Behind the connection board of a 24 V stepper motor, solder joints up to 1 mm high face the bare metal floor of the rear cap, 1.4 mm from the board, and something must keep them apart. About the motor axis, that floor is a ring between a hub of 19.9 mm radius and an eight-sided wall, 25.9 mm out on its square sides and 25.6 on its diagonals, with 0.8 mm radii in the corners; round bays of 2.95 mm radius, centred 24 mm out, widen it on the four diagonals. Four terminal joints sit on those diagonals 25.4 mm out, four lead joints lie near the top about 21.7 mm out, the air inside is dry and warm, and 10,000 pieces are wanted yearly.

Between the joints and the floor there is only 1.4 - 1.0 = 0.4 mm. A moulded tray would not fit, but a film does. I take self-adhesive polyester, 0.25 mm thick, which leaves 0.15 mm free and insulates far beyond 24 V. A steel-rule die cuts it, which is cheap tooling for a flat outline.

The ring starts at 20.7 mm radius, just outside the hub's corner radius, so it lies flat and still covers the lead joints. Outside it is an octagon, 24.7 mm to its flats, again clear of the corner radius.

That alone would miss the terminals at 25.4 mm. Four ears therefore reach 26.2 mm into the bays, and they are still 3 mm wide at the terminal's centre. The outline repeats every 90°, so the sheet can go down in any of four positions.

The model, in build123d:

```python
"""Insulating sheet. It lies on the rear cap's floor, behind the board's solder joints."""

import math
from build123d import *

ROOM_R = 2
POLES = 8
FILM_T, FILM_IN, FILM_OUT, FILM_EARS = 0.25, 20.7, 24.7, 26.2
EAR_FOOT, EAR_TIP, EAR_R = 4.4, 1.4, 0.8


def tan(degrees):
    return math.tan(math.radians(degrees))


def turned(point, degrees):
    """A point of the plane, turned about the axis."""
    c, s = math.cos(math.radians(degrees)), math.sin(math.radians(degrees))
    return (point[0] * c - point[1] * s, point[0] * s + point[1] * c)


def outline(points, z=0):
    """A polygon of (x, y) or (x, y, corner radius), at a height."""
    with BuildSketch(Plane.XY.offset(z)) as shape:
        with BuildLine():
            Polyline(*[p[:2] for p in points], close=True)
        make_face()
        for x, y, r in (p for p in points if len(p) == 3):
            fillet(shape.vertices().sort_by_distance((x, y, 0))[0], r)
    return shape.sketch


def eared(flat, reach):
    """Corners of an octagon with an ear at each terminal pin."""
    half = 180 / POLES
    corner = (flat, flat * tan(half), ROOM_R)
    ear = [(flat, -EAR_FOOT / 2), (reach, -EAR_TIP / 2), (reach, EAR_TIP / 2), (flat, EAR_FOOT / 2)]
    quarter = [corner, *[(*turned(p, 2 * half), EAR_R) for p in ear], (*turned(corner, 2 * half), ROOM_R)]
    return [(*turned(p, 90 * k), p[2]) for k in range(4) for p in quarter]


with BuildPart() as sheet:
    with BuildSketch():
        add(outline(eared(FILM_OUT, FILM_EARS)))
        Circle(FILM_IN, mode=Mode.SUBTRACT)
    extrude(amount=FILM_T)

result = sheet.part
```
